A wearable chair's legs hang from a waist belt by webbing straps, and this part fixes a strap's lower end under the seat. The seat is a 4 mm aluminium plate with an M4 thread through it. The strap is 25 mm wide and 1.5 mm thick, with a 7 mm hot-cut hole. It first passes under a 4 mm thick fabric hem at the plate's edge, 16 mm from the thread, so it lies 4.0 to 5.5 mm below the plate. A leg weighs 2.7 kg and hangs on two straps; allow 80 N on one of them for a hard step. The strap should find its own angle to the belt, and the fixing must not work loose as the webbing settles. Four go into each chair, 400 a year.

If a screw clamped the webbing itself, it would loosen as the fabric crept. So I give the part a neck that the M4 screw pulls hard against the plate, metal on metal, and a flange that merely keeps the strap on.

The neck is 5.5 mm long, which is the 4 mm gap plus the strap, so the webbing is held without being squeezed and can turn. At 6.9 mm diameter it drops into the 7 mm hole; 80 N on 6.9 × 1.5 mm is about 8 MPa on the webbing. The flange is 20 mm across and 2.5 mm thick, and covers 6.5 mm of strap all round the hole. It lies below the hem's level, so the two never meet. The bore is 4.2 mm.

It is a plain round part, turned from 6061 bar. Tumbling takes off the edges that could fray the strap, and it is then anodised.

CAD program (build123d, mm):

```python
"""Strap clamp."""

from build123d import *

M4_PASS = 4.2
CLOTH = 1
CORD_D = 2
HANGER_HOLE = 7
WEB_T = 1.5
DOWN = (Align.CENTER, Align.CENTER, Align.MAX)
CASING = CORD_D + 2 * CLOTH


def collar(d, neck, flange, thick):
    """A screw draws its neck down on metal; its flange keeps what lies round the neck."""
    with BuildPart() as bush:
        Cylinder(d / 2, neck, align=DOWN)
        with Locations((0, 0, -neck)):
            Cylinder(flange / 2, thick, align=DOWN)
        Hole(M4_PASS / 2)
    return bush.part


STRAP_CLAMP = (HANGER_HOLE - 0.1, CASING + WEB_T, 20, 2.5)  # its neck stands in the hanger's hot-cut hole

result = collar(*STRAP_CLAMP)
```
